When someone turns a motorised axis by hand, a friction clutch must slip before the motor does; this plate links the clutch to the shaft. The shaft is 17.5 mm across with two flats 16.2 mm apart, and the plate goes on over a 16 mm thread at its end. A friction ring, 22 mm inside and 34 mm outside, is bonded to one face. The flats reach 2 mm beyond the back of that ring. On the other face a wave spring, 39.2 mm inside and 46.6 mm outside, presses with 160 N. A nut on the shaft's thread backs the spring. The motor drives with up to 0.4 N m. The clutch passes up to 0.7 N m in both directions, in a dry housing. Each instrument has two such axes, which makes 8,000 plates a year.

A flat washer with a shaped hole does the whole job, and at 8,000 a year it is blanked and pierced in one stroke of a compound die, which keeps hole and rim concentric. 304 sheet needs no plating that could flake into the friction faces.

The outside is 48 mm, so the spring's 46.6 mm rim rests fully on it. The hole has two flats 16.35 mm apart: 0.15 mm of play on the shaft, and enough to pass the 16 mm thread. That play alone would let the plate turn 2.7° on the shaft at each reversal, but the spring's friction on plate and nut bridges it: with a coefficient of 0.15 it carries 160 × 21.5 × 0.15 = 516 N mm, or 0.5 N m, more than the motor's 0.4 N m.

The thickness of 2 mm uses the full length of the shaft's flats. At 0.7 N m, two opposite corners of the flats each push with 700 / (2 × 3.28) = 107 N. The spring presses 4.5 mm outside the friction ring's edge and bends the plate with only a few tens of MPa, so it takes no lasting bend. It does not stay quite flat, though: it dishes by about 5 µm across the ring's width, and the ring, 1 mm of PET, gives only 0.1 µm. A new ring therefore bears on its outer edge and wears there first. As it beds in, the friction radius falls from 17 mm towards 14 mm, and the slip torque with it by about a sixth, so the clutch must be run in before its nut is set and locked.

The part in OpenSCAD (millimetres):

```openscad
// Clutch plate.

$fn = 96;

ROTOR_SEAT = 17.5;
FLATS = 16.2;
LINING_END = -12;
CLUTCH_END = -14;
CLUTCH_D = 48;

eps = 0.01;

module double_d(d, flats) {
    intersection() {
        circle(d = d);
        square([d + 2 * eps, flats], center = true);
    }
}

module clutch_bore() {
    double_d(ROTOR_SEAT + 0.2, FLATS + 0.15);
}

// slips on the rotor when an axis is turned by hand
module clutch_plate() {
    linear_extrude(LINING_END - CLUTCH_END)
        difference() {
            circle(d = CLUTCH_D);
            clutch_bore();
        }
}

clutch_plate();
```
